In the open forearm of a welding robot, a clamp holds the conduit of the gun's lines. It hangs on two long M8 screws that stand out from the forearm's wall. Something has to tie the outer ends of these screws together and shield the clamp.

- Screws: 104 mm apart, their heads outside.
- Spacers, 16 across and 28 long, stand on the clamp round each screw; this part rests on them.
- The clamp behind is 128 long and 20 wide.
- A fitter may lean on the middle with 300 N.
- Cables pass close by outside and must find no edge to chafe on.
- Spatter and dust; 600 a year.

Between the screws, 300 N in the middle bends the part with 300 × 104 / 4 = 7,800 N mm. A flat strip 34 wide and 3 thick would see 7,800 / 51 = 153 MPa: safe in mild steel, but springy. I bend a lip along each long side, which makes a shallow channel and stiffens it for the price of two bends.

The lips slope 18 mm toward the clamp. Their edges then face inward, away from the cables, and still stop about 10 mm short of the clamp.

The bar is 132 long, which covers the clamp and leaves 14 beyond each hole's centre. The flat middle gives the spacers and the screw heads a square seat, with holes of 9 for M8.

It is laser-cut, bent, tumbled to break the edges, and powder-coated.

The part in CadQuery (millimetres):

```python
"""Conduit bar, drawn where it sits in the forearm: x runs along the forearm, the wall's face lies at y = 116, and the screws stand out from it toward -y, spaced along z."""

import math
import cadquery as cq

CLEARANCE = {3: 3.4, 4: 4.5, 5: 5.5, 6: 6.6, 8: 9, 10: 11, 12: 13.5, 16: 17.5}
SHEET = 3
RADIUS = 1.2 * SHEET  # inside the bends

CHEEK_INNER = 116
CLAMP_X, CLAMP_Z, CLAMP_PITCH = -903, -2, 104

SPACER = (16, 9, 28)  # across, bore, long
CLAMP_HALF = (52, 128, 20)
CLAMP_DEPTH = 2 * (SPACER[2] + CLAMP_HALF[0])

x, y = CLAMP_X, CHEEK_INNER - CLAMP_DEPTH - SHEET / 2

# The middle line runs (-32, 18), (-17, 0), (17, 0), (32, 18) about (x, y)
half = SHEET / 2
bend = math.atan2(18, 32 - 17)
miter = half * math.tan(bend / 2)
dx, dy = half * math.sin(bend), half * math.cos(bend)

bar = (
    cq.Workplane("XY", origin=(x, y, -68))
    .polyline([
        (-32 - dx, 18 - dy),
        (-17 - miter, -half),
        (17 + miter, -half),
        (32 + dx, 18 - dy),
        (32 - dx, 18 + dy),
        (17 - miter, half),
        (-17 + miter, half),
        (-32 + dx, 18 + dy),
    ])
    .close()
    .extrude(64 + 68)
)
bar = bar.edges("|Z").filter(lambda e: abs(e.Center().y - (y + half)) < 0.01).fillet(RADIUS)
bar = bar.edges("|Z").filter(lambda e: abs(e.Center().y - (y - half)) < 0.01).fillet(RADIUS + SHEET)

# Screw holes
holes = (
    cq.Workplane("XZ", origin=(CLAMP_X, CHEEK_INNER - CLAMP_DEPTH + 1, CLAMP_Z))
    .pushPoints([(0, CLAMP_PITCH / 2), (0, -CLAMP_PITCH / 2)])
    .circle(CLEARANCE[8] / 2)
    .extrude(SHEET + 2)
)

result = bar.cut(holes)
```
